This is the core of a small steering servo: it carries motor, position sensor and gear shafts between two covers. Heights run from the lower cover's seam, x from the output axis. The upper seam is at 13; the covers measure 28.2 x 13.7 mm below and 28 x 13.5 above, centred on x = 7, with four 1.4 mm screws on 24.6 x 10. At the seams, both covers have walls 1.05 mm thick and a post of 1.75 mm radius round each screw.

From below come a motor (12 x 10 x 15, boss 4 x 0.7, front face at 10.8, x = 13.7) and a potentiometer (7.6 x 9.6 x 5.5, bush 4 x 1, top at 9, x = 0). Above, the output gear's 2.9 mm stem reaches from 18.1 down to 10.3, and its wheel rests at 18.1. Two 1.2 mm pins start at 11.25 (x = 7.2) and 13.8 (x = 13.95); their gears, up to 11.2 across, rest at 13.4 and 15.2, with wheels that hang down to 12 and 14.7. The motor's 2.9 mm pinion turns between 11.6 and 13.1. Tooth load at the output is 37 N; 200,000 a year.

Motor and sensor enter from below and gears from above, so one deck 0.95 mm thick divides a sleeve that is open at both ends. It is injection moulded in ABS, cored from both sides.

The motor's boss sits 0.02 tight in the deck, and crush ribs on its flats stop it turning. Two hooks snap under the potentiometer. They bend by 0.35 over 7.4 mm, a strain of 1.5 x 1.1 x 0.35 / 7.4² = 1%. Windows in the deck let the mould form their barbs.

The stem runs in a tower 5.5 mm across, whose top is the thrust face. The tower is open toward the pins because the wheels pass there. The far pin stands almost over the motor shaft, so a hood over the motor's pinion carries it. The pins press into blind sockets 2.15 and 1.4 deep. Lips 3 and 1.2 mm high locate the upper cover, and four tongues the lower one.

CAD program (FreeCAD, mm):

```python
"""Middle case. z = 6.6 is the lower cover's seam, and x = -7 the output axis; z rises toward the upper cover."""

import math
import FreeCAD as App
import Part
from FreeCAD import Vector

CASE_L, CASE_W, CASE_R = 28, 13.5, 0.8  # at the upper seam
LOWER_SEAM = 6.6
UPPER_SEAM = 19.6
WALL = 1.05
DRAFT = 0.5
LIP_H, GUIDE_LIP_H, LIP_GAP, LIP_BREAK = 1.2, 3, 0.1, 10  # lips locate the top cover
TONGUE_L, TONGUE_H = 1.5, 0.6  # tongues locate the bottom cover
SPREAD = (UPPER_SEAM - LOWER_SEAM) * math.tan(math.radians(DRAFT))  # the case is so much fuller at the lower seam
STEM_FIT = 0.05
PIN_PRESS = 0.02
RIB_ROOM, CRUSH, CRUSH_RIB_R = 0.12, 0.2, 0.2  # a ribbed seat is so much wider, and its ribs so much closer, than the part; they carry no tooth load
PASSING = 0.5
FIXED_GAP = 0.25  # under a wheel, which can only lift away
LEAD_IN, BREAK = 0.3, 0.15  # chamfers: at a mouth, and on the end that enters it
OUTPUT_X, MIDDLE_X, FAR_X = -7, 0.2, 6.95
SOCKET_BOSS_D = 3
WHEEL_ROOM_D = 11.65
RIB, THIN_WALL = 1.1, 0.95
SCREW_PITCH_X, SCREW_PITCH_Y = 24.6, 10
CASE_CLEAR_D = 1.6
POST_R = 1.75
PINS_MEET = (LOWER_SEAM + UPPER_SEAM) / 2  # the narrowest place of the screw holes
MESH_1 = (0.25, 9, 43, 0.9, 0.05)
PIN_D = 1.2
MOTOR_X = MIDDLE_X + MESH_1[0] * (MESH_1[1] + MESH_1[2]) / 2
DECK_UNDER = 17.4
WHEEL_1_H = 0.8
WHEEL_3_H = 1.3
PIN_POST_TOP = 20
DISH_WEB = 0.6
HOOD_D, HOOD_OPEN, HOOD_TOP = 6, 0.6, 21.8
LONG_PIN_Z, SHORT_PIN_Z = 17.85, 20.4
DECK_TOP = DECK_UNDER + THIN_WALL
GEAR_1_Z = DECK_TOP + FIXED_GAP
HOOD_CEILING = GEAR_1_Z + WHEEL_1_H + PASSING
GEAR_3_Z = HOOD_TOP + DISH_WEB + PASSING
OUTPUT_Z = GEAR_3_Z + WHEEL_3_H + PASSING
STEM_D = 2.9
TOWER_D, TOWER_HALF_ANGLE = 5.5, 115
MOTOR_D = 12
MOTOR_FLATS = 10
MOTOR_GAP = 0.03
MOTOR_BOSS_D = 4
MOTOR_SEAT_BREAK = 0.1
RIB_OFFSET, PARTITION_H = 1.6, 6
POT_Z = 15.6
POT_L = 7.6
POT_W = 9.6
POT_H = 5.5
POT_GAP = 0.12
POT_BUSH_D, POT_BUSH_H, POT_BOSS_D = 4, 1, 6.8
HOOK_W, HOOK_T, BARB, BARB_H, BARB_RAMP = 3, 1.1, 0.35, 1.4, 35
WINDOW_L, WINDOW_W = 1, 3.4
UP = Vector(0, 0, 1)


def lean(height, draft=DRAFT):
    """How far a drafted wall moves over that height."""
    return height * math.tan(math.radians(draft))


def grid(pitch_x, pitch_y):
    """Four places, centred on the origin."""
    return [(x, y) for x in (-pitch_x / 2, pitch_x / 2) for y in (-pitch_y / 2, pitch_y / 2)]


def joined(arcs):
    """A closed wire of arcs, with straight lines between them."""
    edges = []
    for arc, following in zip(arcs, arcs[1:] + arcs[:1]):
        edges += [arc, Part.makeLine(arc.Vertexes[-1].Point, following.Vertexes[0].Point)]
    return Part.Wire(edges)


def rectangle(x, y, z, length, width, radius=0):
    """A level rectangle about (x, y), with rounded corners if it has a radius."""
    a, b = length / 2 - radius, width / 2 - radius
    places = [Vector(x + a, y + b, z), Vector(x - a, y + b, z), Vector(x - a, y - b, z), Vector(x + a, y - b, z)]
    if not radius:
        return Part.makePolygon(places + places[:1])
    return joined([Part.makeCircle(radius, p, UP, 90 * i, 90 * i + 90) for i, p in enumerate(places)])


def slot(x, y, z, length, width):
    """A level slot along y."""
    reach = (length - width) / 2
    return joined([
        Part.makeCircle(width / 2, Vector(x, y + reach, z), UP, 0, 180),
        Part.makeCircle(width / 2, Vector(x, y - reach, z), UP, 180, 360),
    ])


def block(x, y, z, length, width, height, radius=0, draft=DRAFT):
    """A block that goes up or down from z, and narrows on its way; it widens if the draft is negative."""
    inset = lean(abs(height), draft)
    start = rectangle(x, y, z, length, width, radius)
    end = rectangle(x, y, z + height, length - 2 * inset, width - 2 * inset, radius - inset if radius else 0)
    return Part.makeLoft([start, end], True, True)


def room(z, height, inset=WALL, post=POST_R, draft=DRAFT):
    """The room inside the walls, between the four screw posts."""
    reach = 2
    size = 2 * (post + reach)
    posts = [
        block(x, y, z, size, size, height, post, -draft)
        for x, y in grid(SCREW_PITCH_X + 2 * reach, SCREW_PITCH_Y + 2 * reach)
    ]
    return block(0, 0, z, CASE_L - 2 * inset, CASE_W - 2 * inset, height, draft=draft).cut(posts)


def ribbed(diameter, x, z, height):
    """A seat that clears a round part, and centres it on three half-round crush ribs."""
    seat = Part.makeCylinder((diameter + RIB_ROOM) / 2, height, Vector(x, 0, z))
    rib = Part.makeCylinder(CRUSH_RIB_R, height, Vector(x + (diameter - CRUSH) / 2 + CRUSH_RIB_R, 0, z))
    return seat.cut([rib.rotated(Vector(x, 0, z), UP, angle) for angle in (0, 120, 240)])


def cut_lead_in(part, x, z, diameter, way, size=LEAD_IN, slope=45):
    """Countersinks the mouth of a bore, which runs up (way = 1) or down (-1) from z."""
    mouth = diameter / 2 + size
    return part.cut(Part.makeCone(mouth, 0, lean(mouth, slope), Vector(x, 0, z), Vector(0, 0, way)))


def flat_edges(part, z):
    return [
        e for e in part.Edges
        if all(abs(p.z - z) < 0.001 for p in [e.CenterOfMass] + [v.Point for v in e.Vertexes])
    ]


def hook_windows():
    """The openings in the deck through which the mould forms the barbs of the two hooks."""
    depth = DECK_TOP - POT_Z + POT_H + POT_GAP
    pitch = POT_L + 2 * (POT_GAP + lean(depth)) - WINDOW_L
    return [block(OUTPUT_X + way * pitch / 2, 0, DECK_TOP, WINDOW_L, WINDOW_W, -depth) for way in (-1, 1)]


def motor_bore():
    """The plain seat of the motor's boss, which runs on as the room for the pinion."""
    radius, height = (MOTOR_BOSS_D - PIN_PRESS) / 2, HOOD_CEILING - DECK_TOP
    seat = Part.makeCylinder(radius, DECK_TOP - DECK_UNDER, Vector(MOTOR_X, 0, DECK_UNDER))
    return seat.fuse(Part.makeCone(radius, radius - lean(height, 3), height, Vector(MOTOR_X, 0, DECK_TOP)))


depth = DECK_UNDER - LOWER_SEAM
tongue_pitch = SCREW_PITCH_X - 2 * (POST_R + LIP_GAP) - TONGUE_L
tongue_gap = MOTOR_FLATS + 2 * (LIP_GAP + lean(depth))
tongue_t = (CASE_W - tongue_gap) / 2 + SPREAD - WALL - LIP_GAP

# Sleeve
case = block(0, 0, LOWER_SEAM, CASE_L + 2 * SPREAD, CASE_W + 2 * SPREAD, UPPER_SEAM - LOWER_SEAM, CASE_R + SPREAD)

# Gear well above the deck, and a lip at each end; the tall one guides the top cover before it meets the pins
well_h = UPPER_SEAM - DECK_TOP
case = case.cut(room(DECK_TOP, well_h, draft=0))
case = case.cut(Part.makeCylinder(WHEEL_ROOM_D / 2, well_h, Vector(MIDDLE_X, 0, DECK_TOP))).removeSplitter()
for way, lip_h in ((-1, GUIDE_LIP_H), (1, LIP_H)):
    for top, outer, inner in ((UPPER_SEAM, -LIP_GAP, RIB / 2), (UPPER_SEAM + lip_h, LIP_GAP, LIP_GAP + RIB)):
        height = top - DECK_TOP
        lip = room(DECK_TOP, height, WALL + outer, POST_R + outer)
        lip = lip.common(block(MIDDLE_X + way * (LIP_BREAK + CASE_L) / 2, 0, DECK_TOP, CASE_L, CASE_W, height))
        lip = lip.cut(room(DECK_TOP, height, WALL + inner, POST_R + inner, -DRAFT))
        case = case.fuse(lip).removeSplitter()
    case = case.makeChamfer(LEAD_IN, flat_edges(case, UPPER_SEAM + lip_h))

# Room below the deck; the posts and a partition guide the motor's can, and crush ribs keep it and the potentiometer from turning
gap = MOTOR_GAP + lean(depth)
motor = Part.makeCone(MOTOR_D / 2 + gap, MOTOR_D / 2 + MOTOR_GAP, depth, Vector(MOTOR_X, 0, LOWER_SEAM))
motor = motor.common(block(MOTOR_X, 0, LOWER_SEAM, 2 * MOTOR_D, MOTOR_FLATS + 2 * gap, depth))
cavity = room(LOWER_SEAM, depth, WALL - SPREAD).fuse(motor).removeSplitter()
ribs = []
for x, width in ((OUTPUT_X + RIB_OFFSET, POT_W), (MOTOR_X - RIB_OFFSET, MOTOR_FLATS)):
    for way in (-1, 1):
        y = way * ((width - CRUSH) / 2 + lean(depth) + RIB)
        start = slot(x, y, LOWER_SEAM, 2 * RIB, RIB)
        end = slot(x, y, DECK_UNDER, 2 * RIB + 2 * lean(depth), RIB + 2 * lean(depth))
        ribs.append(Part.makeLoft([start, end], True, True))
for x, y in grid(tongue_pitch + RIB, tongue_gap + WALL):
    ribs.append(block(x, y, LOWER_SEAM, TONGUE_L + RIB, WALL, depth, draft=-DRAFT))
case = case.cut(cavity.cut(ribs))
partition_t = RIB + 2 * lean(PARTITION_H)
partition_x = MOTOR_X - MOTOR_D / 2 - MOTOR_GAP - partition_t / 2
case = case.fuse(block(partition_x, 0, DECK_UNDER, partition_t, CASE_W - WALL, -PARTITION_H)).removeSplitter()

# Four tongues that enter the bottom cover beside its posts
for x, y in grid(tongue_pitch, tongue_gap + tongue_t):
    corner = Vector(x - TONGUE_L / 2, y - tongue_t / 2, LOWER_SEAM - TONGUE_H)
    tongue = Part.makeBox(TONGUE_L, tongue_t, TONGUE_H, corner)
    case = case.fuse(tongue.makeChamfer(BREAK, flat_edges(tongue, LOWER_SEAM - TONGUE_H)))
case = case.removeSplitter()

# Two hooks under the potentiometer, and the boss that seats it
hook_l = HOOK_T + POT_GAP + BARB
tip = POT_Z - POT_H - POT_GAP - BARB_H
for way in (-1, 1):
    x = OUTPUT_X + way * (POT_L - 2 * BARB + hook_l) / 2
    root_l = hook_l + 2 * lean(DECK_UNDER - POT_Z + POT_H)
    case = case.fuse(block(x, 0, DECK_UNDER, root_l, HOOK_W, tip - DECK_UNDER))
case = case.removeSplitter()
wide = POT_L / 2 + BARB
narrow = wide - lean(BARB_H, BARB_RAMP)
ramps = Part.makePolygon([
    Vector(OUTPUT_X - wide, -HOOK_W / 2, tip),
    Vector(OUTPUT_X + wide, -HOOK_W / 2, tip),
    Vector(OUTPUT_X + narrow, -HOOK_W / 2, tip + BARB_H),
    Vector(OUTPUT_X - narrow, -HOOK_W / 2, tip + BARB_H),
    Vector(OUTPUT_X - wide, -HOOK_W / 2, tip),
])
case = case.cut(Part.Face(ramps).extrude(Vector(0, HOOK_W, 0)))
boss_h = DECK_UNDER - POT_Z
boss = Part.makeCone(POT_BOSS_D / 2, POT_BOSS_D / 2 + lean(boss_h), boss_h, Vector(OUTPUT_X, 0, POT_Z))
case = case.fuse(boss).removeSplitter()
case = case.cut(hook_windows())
case = case.cut(ribbed(POT_BUSH_D, OUTPUT_X, POT_Z, POT_BUSH_H + POT_GAP))
case = cut_lead_in(case, OUTPUT_X, POT_Z, POT_BUSH_D, 1)

# Tower: lower bearing and thrust face of the output gear. It is a full ring in the deck, and open above where the wheels pass
height = OUTPUT_Z - DECK_TOP
tower = Part.makeCone(TOWER_D / 2, TOWER_D / 2 - lean(height), height, Vector(OUTPUT_X, 0, DECK_TOP))
half_open = math.radians(180 - TOWER_HALF_ANGLE)
opening = Part.makePolygon([
    Vector(OUTPUT_X, 0, DECK_TOP),
    Vector(OUTPUT_X + TOWER_D, -TOWER_D * math.tan(half_open), DECK_TOP),
    Vector(OUTPUT_X + TOWER_D, TOWER_D * math.tan(half_open), DECK_TOP),
    Vector(OUTPUT_X, 0, DECK_TOP),
])
tower = tower.cut(Part.Face(opening).extrude(Vector(-lean(height) / math.sin(half_open), 0, height)))
case = case.fuse(tower).removeSplitter()
rib = block(OUTPUT_X, 0, DECK_TOP, RIB, CASE_W - 2 * WALL - RIB, UPPER_SEAM + LIP_H - DECK_TOP)
case = case.fuse(rib).removeSplitter()
bore, length = (STEM_D + STEM_FIT) / 2, OUTPUT_Z - POT_Z
case = case.cut(Part.makeCone(bore - lean(length), bore, length, Vector(OUTPUT_X, 0, POT_Z)))
case = cut_lead_in(case, OUTPUT_X, OUTPUT_Z, STEM_D + STEM_FIT, -1)

# Hood over the motor pinion, open toward the first gear; it carries the far pin and keeps the pinion on its shaft
height = HOOD_CEILING + THIN_WALL - DECK_TOP
hood = Part.makeCone(HOOD_D / 2, HOOD_D / 2 - lean(height), height, Vector(MOTOR_X, 0, DECK_TOP))
hood = hood.rotated(Vector(MOTOR_X, 0, DECK_TOP), UP, 180)  # the seam goes to the open side
hood = hood.cut(block(MOTOR_X - HOOD_OPEN - HOOD_D / 2, 0, DECK_TOP, HOOD_D, 2 * HOOD_D, height, draft=-DRAFT))
case = case.fuse(hood).removeSplitter()
height = HOOD_TOP - HOOD_CEILING
boss = Part.makeCone(SOCKET_BOSS_D / 2, SOCKET_BOSS_D / 2 - lean(height, 2), height, Vector(FAR_X, 0, HOOD_CEILING))
case = case.fuse(boss).removeSplitter()
case = case.cut(motor_bore())
case = cut_lead_in(case, MOTOR_X, DECK_UNDER, MOTOR_BOSS_D - PIN_PRESS, 1, MOTOR_SEAT_BREAK)

# Post under the first gear, and the plain sockets into which both pins are pressed
height = PIN_POST_TOP - DECK_TOP
post = Part.makeCone(SOCKET_BOSS_D / 2 + lean(height, 2), SOCKET_BOSS_D / 2, height, Vector(MIDDLE_X, 0, DECK_TOP))
case = case.fuse(post).removeSplitter()
for x, floor, mouth in ((MIDDLE_X, LONG_PIN_Z, PIN_POST_TOP), (FAR_X, SHORT_PIN_Z, HOOD_TOP)):
    case = case.cut(Part.makeCylinder((PIN_D - PIN_PRESS) / 2, mouth - floor, Vector(x, 0, floor)))
    case = cut_lead_in(case, x, mouth, PIN_D - PIN_PRESS, -1, slope=30)

# Clearance holes of the case screws, drafted from both ends
half = UPPER_SEAM - PINS_MEET
for x, y in grid(SCREW_PITCH_X, SCREW_PITCH_Y):
    for way in (1, -1):
        case = case.cut(Part.makeCone(
            CASE_CLEAR_D / 2, CASE_CLEAR_D / 2 + lean(half), half, Vector(x, y, PINS_MEET), Vector(0, 0, way)))

result = case.removeSplitter()
Part.show(result)
```
